Side frame for a prealigner's tower, 300 a year. It places the camera's wall, carries the connector panel and leads in two air lines. x runs back from the wall, y inward from the panel's rear face, z up from the deck.

- Deck: M4 from below at x 11/75, y 7.5; 3 mm dowels, 3.5 proud, at x 24/54, y 8.
- Wall against x 0: M3 at y 5, z 38, 78, 103.
- Panel against y 0: M3 at x 7/77, z 20/118. Its connectors need x 22-60, z 7-113 open.
- Air: R1/8 taper fittings from outside at x 74, z 54 and 74, studs 5.5 long; inside each, an M5 fitting with a 3.5 stud. Vacuum to -80 kPa.
- Cover: inner faces at x 84 and z 125, meeting in a 4 radius; along the foot its lug reaches in to y 1.9, up to z 2.5, and runs into the back face with radii of 4 above and 5 inside.

Plugging in loads the panel with about 20 N.

One milled aluminium plate, 12 thick, does all three jobs. The air ports set that thickness: Rp1/8 is threaded 7 deep from outside with its bore ending at 8.5, which leaves 3.5 for the M5 thread inside, just the length of its stud. No separate manifold or bracket is needed.

The rear post is solid from x 63 to 83.5, so at least 4.6 of metal stays beside each taper thread. In front of it a stepped window opens the frame for the connectors, with a foot 5.5 high below. The dowels stand 3.5 proud and are fully held in that foot.

The frame's front edge locates the wall, so dowels rather than screw play decide how far back the camera stands. A 4 x 4 rebate along the outer foot clears the cover's lug, and a 5 chamfer at the foot's back end clears the lug's radii, by 0.2 at the closest. Overall it is 83.5 x 124.5, which leaves 0.5 to the cover at the top and elsewhere at the back.

The model, in build123d:

```python
"""Front frame. Its wide post leads both air lines in: Rp1/8 outside, M5 inside."""

import math
from build123d import *

pitch = {3: 0.5, 4: 0.7, 5: 0.8}
drill_point = 118
run_out = 3  # pitches drilled past a blind thread
slip = 0.03  # play of a pilot in its seat; a dowel's free hole is reamed this much over
housing_h = 24
deck_end = 163.5
tongue_end = 251.5
tongue_t = 8
tongue_z = housing_h + tongue_t
small_dowel_d = 3
small_dowel_l = 8
tower_w = 160
wall_t = 4
wall_gap = 0.5  # from the deck's step; the dowelled frames place the wall
wall_x = deck_end + wall_gap
tower_x = wall_x + wall_t
panel_x = 210
panel_z = 36
panel_t = 3
frame_t, frame_top_z, frame_r, frame_rebate, frame_chamfer = 12, 156.5, 5.5, 4, 5
frame_windows = [((178, 60), (248, 143)), ((183, 37.5), (237, 150))]  # corners in x and z
port_post_x = 231  # the front frame is solid from here on
frame_foot_xs, frame_foot_y, frame_thread = (179, 243), 69.5, 10
frame_dowel_xs, frame_dowel_y = (192, 222), 69
post_y = 72
wall_screw_zs = (70, 135)
panel_screws = [(x, y) for x in (-35, 35) for y in (16, 114)]
port_x, port_ys = 32, (50, 70)
pipe_d = 9.73
pipe_core_d = 8.8
pipe_thread = 7
pipe_depth = 8.5
hood_screw_z = 110
UNDER = (Align.CENTER, Align.CENTER, Align.MAX)


def facing(origin, normal):
    """A location whose z points along normal; on an upright face its y points up."""
    across = (1, 0, 0) if normal[2] else (-normal[1], normal[0], 0)
    return Plane(origin, x_dir=across, z_dir=normal).location


def underneath(points, z):
    return [facing((x, y, z), (0, 0, -1)) for x, y in points]


def bored(d, depth):
    Cylinder(d / 2, depth, align=UNDER, mode=Mode.SUBTRACT)


def drilled(d, depth):
    bored(d, depth)
    point = Solid.make_cone(d / 2, 0, d / 2 / math.tan(math.radians(drill_point / 2)), Plane((0, 0, -depth), z_dir=(0, 0, -1)))
    add(point, mode=Mode.SUBTRACT)


def tapped(size, depth):
    drilled(size - pitch[size], depth + run_out * pitch[size])
    bored(size, depth)


def corners(sketch, x, y=None):
    """The sketch's corners at x, on both sides at y if that is given."""
    return [v for v in sketch.vertices() if abs(v.X - x) < 1e-3 and (y is None or abs(abs(v.Y) - y) < 1e-3)]


port_holes = [(panel_x + port_x - tower_x, panel_z + y - tongue_z) for y in port_ys]


def end_frame(window_end):
    """Origin: the foot of the edge on the wall, on the face under the panel."""
    length, height = tongue_end - tower_x, frame_top_z - tongue_z
    face_y = tower_w / 2 - panel_t
    with BuildPart() as frame:
        with BuildSketch(Plane.XZ) as outline:
            Rectangle(length, height, align=Align.MIN)
            fillet(corners(outline, length, height), frame_r)
            chamfer(corners(outline, length, 0), frame_chamfer)
        extrude(amount=-frame_t)
        with BuildSketch(Plane.XZ):
            for (x0, z0), (x1, z1) in frame_windows:
                with Locations((x0 - tower_x, z0 - tongue_z)):
                    RectangleRounded(min(x1, window_end) - x0, z1 - z0, frame_r, align=Align.MIN)
        extrude(amount=-frame_t, mode=Mode.SUBTRACT)
        Box(length, frame_rebate, frame_rebate, align=Align.MIN, mode=Mode.SUBTRACT)
        with Locations([facing((panel_x + x - tower_x, 0, panel_z + y - tongue_z), (0, -1, 0)) for x, y in panel_screws]):
            bored(3, frame_t)
        with Locations([facing((0, face_y - post_y, z - tongue_z), (-1, 0, 0)) for z in (*wall_screw_zs, hood_screw_z)]):
            bored(3, frame_t)
        with Locations(underneath([(x - tower_x, face_y - frame_foot_y) for x in frame_foot_xs], 0)):
            tapped(4, frame_thread)
        with Locations(underneath([(x - tower_x, face_y - frame_dowel_y) for x in frame_dowel_xs], 0)):
            bored(small_dowel_d + slip, small_dowel_l)
    return frame.part


with BuildPart() as frame:
    add(end_frame(port_post_x))
    with Locations([facing((x, 0, z), (0, -1, 0)) for x, z in port_holes]):
        bored(pipe_core_d, pipe_depth)
        bored(pipe_d, pipe_thread)
        bored(5, frame_t)

result = frame.part
```
